- Corner post of a hand-pushed, two-deck cleanroom cart for wafer pods. Four per cart, 800 a year.
- Heights are from the floor. It stands on a 68 mm disc at 149 mm and carries a corner of the top deck's frame at 650 mm.
- Two lower-deck members, 30 × 30 mm hollow sections with open ends, meet it on adjacent sides, centred at 215 mm. Outer faces finish flush. Rims up to 270 mm end against it.
- Inside the post, a 22 mm round boss stands on the disc and needs room for a seam.
- Until the frame is closed, air from the lower members passes into the post.
- Room: 47 mm across the cart, which keeps 80 mm for a hand beside the pod.
- Load: 50 N sideways, a quarter of a 200 N push, over the 420 mm between decks.
- Neighbours are bare 304 stainless. The post drains charge and is wiped with isopropanol.

Bare 304 box tube welds to its neighbours, conducts charge and has no paint to chip. It is sawn square to 501 mm, the distance from the disc to the top frame.

The 30 × 30 section matches the lower members, so the outer faces finish flush, and it stays well inside the 47 mm allowed. With both ends held, the push gives 50 × 210 / 1,500 mm³ = 7 MPa in the 1.5 mm wall. The posts therefore need no braces, which would obstruct the pods.

The bore is 27 mm, which leaves 2.5 mm around the boss for its weld bead.

Two 3 mm holes, 66 mm above the lower end, let air through from the lower members. They lie on adjacent faces, and the members' ends cover them, so no opening is left for liquid. Turned in quarter steps about its length, the same piece fits all four corners.

The model, in OpenSCAD:

```openscad
// Leg, lying along x about its middle; its lower end is at +x.

$fn = 96;

TUBE = 30;
CORNER = 2;
WALL = 1.5;
LOWER_DECK = 230;  // top of the lower-deck members, from the floor
UPPER_DECK = 680;
VENT = 3;
FOOT_T = 4;
CASTOR_H = 145;
LEG_FOOT = CASTOR_H + FOOT_T;
LEG_L = UPPER_DECK - TUBE - LEG_FOOT;
TOP = 0;
INNER = -90;
TO_LOWER_RAILS = [for (wall = [TOP, INNER]) [LEG_FOOT + LEG_L / 2 - LOWER_DECK + TUBE / 2, 0, VENT, wall]];
eps = 1;

module rounded_square(size, r) {
    offset(r = r) square(size - 2 * r, center = true);
}

// A place on a box tube's outside, with z pointing out.
module on_wall(size, along, across, wall) {
    rotate([wall, 0, 0]) translate([along, across, size / 2]) children();
}

// Along x, about its middle.
module box_tube(length, size, holes) {
    difference() {
        rotate([90, 0, 90])
            linear_extrude(height = length, center = true)
                difference() {
                    rounded_square(size, CORNER);
                    rounded_square(size - 2 * WALL, CORNER - WALL);
                }
        for (hole = holes)
            on_wall(size, hole[0], hole[1], hole[3])
                cylinder(d = hole[2], h = 2 * (WALL + eps), center = true);
    }
}

box_tube(LEG_L, TUBE, TO_LOWER_RAILS);
```
